Body of a servo motor: it grips the stator and sheds the heat. Measure from its front face, on the axis.

- Steel stator stack: 175.3 mm diameter, from 77 to 207 mm, slid in from the front, its angle set by an M8 screw from below at 142 mm. It must hold 102 N m, hot or cold.
- Shields: 272 mm apart, with O-ringed spigots for bores of 175 mm in front and 173 mm behind. M6 screws at (±80, ±58.5) at both ends, and also at (±58.5, ±80) in front.
- Flange screws: M12 with 18 mm heads at (±76, ±76), driven from behind along the body.
- Connector box on top: 48 mm square, centred at 239 mm, M4 screws on a 32 mm square. Round the screws, four 7.5 mm collars sink 0.5 mm into the body, locate the box and earth it, so their seats stay bare of paint. A 23 mm lead hole at 233 mm, for a bush whose flange, 24.8 mm wide and 1 mm thick, lies level with the earth lug's seat. An M5 earth screw at 250.5 mm.
- M8 lifting eyes with 36 mm rings; the mass centre is at 133 mm.

The bay is 215 mm wide, hosed down, at 40 °C. We need 3,000 a year.

Everything lengthwise is constant except the bore and the holes, so I extrude the section in 6063-T6, saw it, and bore it. The alloy also carries heat well.

The section is 192 mm square with 32 × 32 mm corner recesses. M12 heads clear their walls by 3 mm. Round the bore the plain section is thinnest at the R10 recess roots, 7.2 mm.

The bore is 175 mm to a depth of 207 mm, then 173 mm, which leaves a 1 mm shoulder for the stack. Heated to 170 °C, the housing passes over the stack with about 0.3 mm to spare and grips it on cooling. Both mouths have 1 × 2.5 mm lead-ins for the O-rings.

Twenty-four grooves add cooling surface. They start 36.5 mm from the middle of each face, so the connector box has a flat seat. On the sides they are only 7 mm deep: 10 mm would break into the eye threads. One pair of eyes, at 153 and 113 mm, straddles the mass centre.

The model, in build123d:

```python
"""Housing. z = 0 is its front face and the rear is at z = -272; y is up, and x points to the far side.

STACK_FRONT, ELBOW_X and the eyes' places along the body count from the mounting flange's face, FLANGE_T ahead of z = 0.
LEAD_HOLE_X and EARTH_X count from the middle of the elbow, which is the connector box.
"""

import math
from build123d import *

FRAME = 192
FLANGE_T = 18
HOUSING_L = 272
FACE_HALF, RECESS_R = 64, 10  # half width of a face between the corner recesses; root of a recess
GROOVE_W, FIN_R = 5.5, 0.8
GROOVES = [(36.5, 7.5), (47.5, 10.5), (56, 10)]  # inner edge from the middle of a face, depth
SIDE_GROOVE = 7  # their depth on the two side faces, which leaves a wall beside the lifting threads
TIE_OUT, TIE_SIDE = 80, 58.5  # the shields' screws
TIE_TAP, TIE_DRILL = 16, 20
EYE_Y, EYE_TAP, EYE_DRILL = 83, 15, 19  # for DIN 580 M8 eyes: the 36 ring turns clear of the recess's wall
EYE_SEAT_D, EYE_SEAT = 21, 0.3  # spot face for the eye's 20 collar
EYE_MID_X = -171
EYE_FRONT_X, EYE_LEVEL_X = -73, -131  # on the far side; from the second and the near side's thread the bare motor hangs level
PITCH = {2.5: 0.45, 3: 0.5, 4: 0.7, 5: 0.8, 6: 1, 8: 1.25, 12: 1.75}  # ISO coarse threads
RING_LEAD, RING_RAMP = 1, 2.5  # radial and axial: the lead-in of a bore that an O-ring enters
STATOR_D = 175
REAR_BORE = 173  # the step to STATOR_D is the stack's shoulder
SHEET, SHEETS = 0.5, 260
STACK = SHEET * SHEETS
STACK_FRONT = -95
STACK_REAR, STACK_MID = STACK_FRONT - STACK, STACK_FRONT - STACK / 2
ELBOW_X = -257
ELBOW_STOP_D = 7.5
STOP_PLAY = 0.2
STOP_SEAT = 0.5  # the elbow's four collars stand in spot faces, which locate it and, milled and left bare of paint, earth it
ELBOW_SCREWS = 32
LEAD_HOLE_D, LEAD_HOLE_X, EARTH_X = 23, 6, -11.5
EARTH_PAD_W, EARTH_PAD = 10, 0.3  # the earth lug's seat, milled and left bare of paint
BUSH_FLANGE_D = 25
BUSH_FLANGE_T = 1
UP = (Align.CENTER, Align.CENTER, Align.MIN)


def tan(angle):
    return math.tan(math.radians(angle))


def corners(x, y):
    return [(x, y), (-x, y), (-x, -y), (x, -y)]


REAR_TIES = corners(TIE_OUT, TIE_SIDE)
FRONT_TIES = REAR_TIES + corners(TIE_SIDE, TIE_OUT)
EYES = [(-EYE_Y, 1, EYE_MID_X), (EYE_Y, 1, EYE_LEVEL_X), (EYE_Y, 1, EYE_FRONT_X), (EYE_Y, -1, EYE_MID_X)]  # side, upper or lower recess, x
ELBOW_HOLES = corners(ELBOW_SCREWS / 2, ELBOW_SCREWS / 2)


def revolved(points, rounds=None):
    """A ring from its half section in (radius, z); rounds gives the fillets, by corner."""
    with BuildPart() as ring:
        with BuildSketch(Plane.XZ) as half:
            Polygon(*points, align=None)
            for corner, radius in (rounds or {}).items():
                fillet(half.vertices().sort_by_distance((*points[corner], 0))[0], radius)
        revolve(axis=Axis.Z)
    return ring.part


def tapped(size, thread, drill=None):
    """A tapped hole below z = 0, with its core hole and the drill's point if it is blind."""
    major, core = size / 2, (size - PITCH[size]) / 2
    below = [(core, -thread), (core, -drill), (0, -drill - core / tan(70))] if drill else [(0, -thread)]
    return revolved([(0, 0), (major, 0), (major, -thread), *below])


def housing_section():
    with BuildSketch() as section:
        Rectangle(FRAME, 2 * FACE_HALF)
        Rectangle(2 * FACE_HALF, FRAME)
        fillet(section.vertices().filter_by(lambda v: max(abs(v.X), abs(v.Y)) < FACE_HALF + 1), RECESS_R)
        for edge, depth in GROOVES:
            for start, deep in ((90, depth), (0, SIDE_GROOVE)):
                with PolarLocations(FRAME / 2, 2, start):
                    with Locations((0, edge + GROOVE_W / 2), (0, -edge - GROOVE_W / 2)):
                        SlotOverall(2 * deep, GROOVE_W, mode=Mode.SUBTRACT)
        fillet(section.vertices().filter_by(lambda v: max(abs(v.X), abs(v.Y)) > FRAME / 2 - 0.1), FIN_R)
    return section.sketch


def housing_bore():
    """From the front face, z = 0, to the rear."""
    front, rear, step = STATOR_D / 2, REAR_BORE / 2, STACK_REAR + FLANGE_T
    return [(front + RING_LEAD, 0), (front, -RING_RAMP), (front, step), (rear, step), (rear, RING_RAMP - HOUSING_L), (rear + RING_LEAD, -HOUSING_L)]


top = Plane((0, FRAME / 2, ELBOW_X + FLANGE_T), x_dir=(0, 0, 1), z_dir=(0, 1, 0))
with BuildPart() as housing:
    extrude(housing_section(), amount=-HOUSING_L)
    add(revolved([(0, 0), *housing_bore(), (0, -HOUSING_L)]), mode=Mode.SUBTRACT)
    with Locations(*FRONT_TIES):
        add(tapped(6, TIE_TAP, TIE_DRILL), mode=Mode.SUBTRACT)
    with Locations(*[Location((x, y, -HOUSING_L), (180, 0, 0)) for x, y in REAR_TIES]):
        add(tapped(6, TIE_TAP, TIE_DRILL), mode=Mode.SUBTRACT)
    with Locations(*[Plane((side, way * FACE_HALF, x + FLANGE_T), z_dir=(0, way, 0)) for side, way, x in EYES]):
        add(tapped(8, EYE_TAP, EYE_DRILL), mode=Mode.SUBTRACT)
        with Locations((0, 0, -EYE_SEAT)):
            Cylinder(EYE_SEAT_D / 2, 1, align=UP, mode=Mode.SUBTRACT)
    with Locations(top):  # under the elbow: the leads' way, four screws and the earth screw
        with Locations((LEAD_HOLE_X, 0)):
            CounterBoreHole(LEAD_HOLE_D / 2, BUSH_FLANGE_D / 2, EARTH_PAD + BUSH_FLANGE_T, 15)
        with Locations(*ELBOW_HOLES):
            CounterBoreHole(4 / 2, (ELBOW_STOP_D + STOP_PLAY) / 2, STOP_SEAT, 15)
        with Locations((EARTH_X, 0)):
            Hole(5 / 2, 15)
    with BuildSketch(top):
        with Locations((EARTH_X / 2, 0)):
            SlotCenterToCenter(-EARTH_X, EARTH_PAD_W)
    extrude(amount=-EARTH_PAD, mode=Mode.SUBTRACT)
    with Locations(Plane((0, -FRAME / 2, STACK_MID + FLANGE_T), z_dir=(0, -1, 0))):  # M8 for the stator's screw
        Hole(8 / 2, 15)

result = housing.part
```
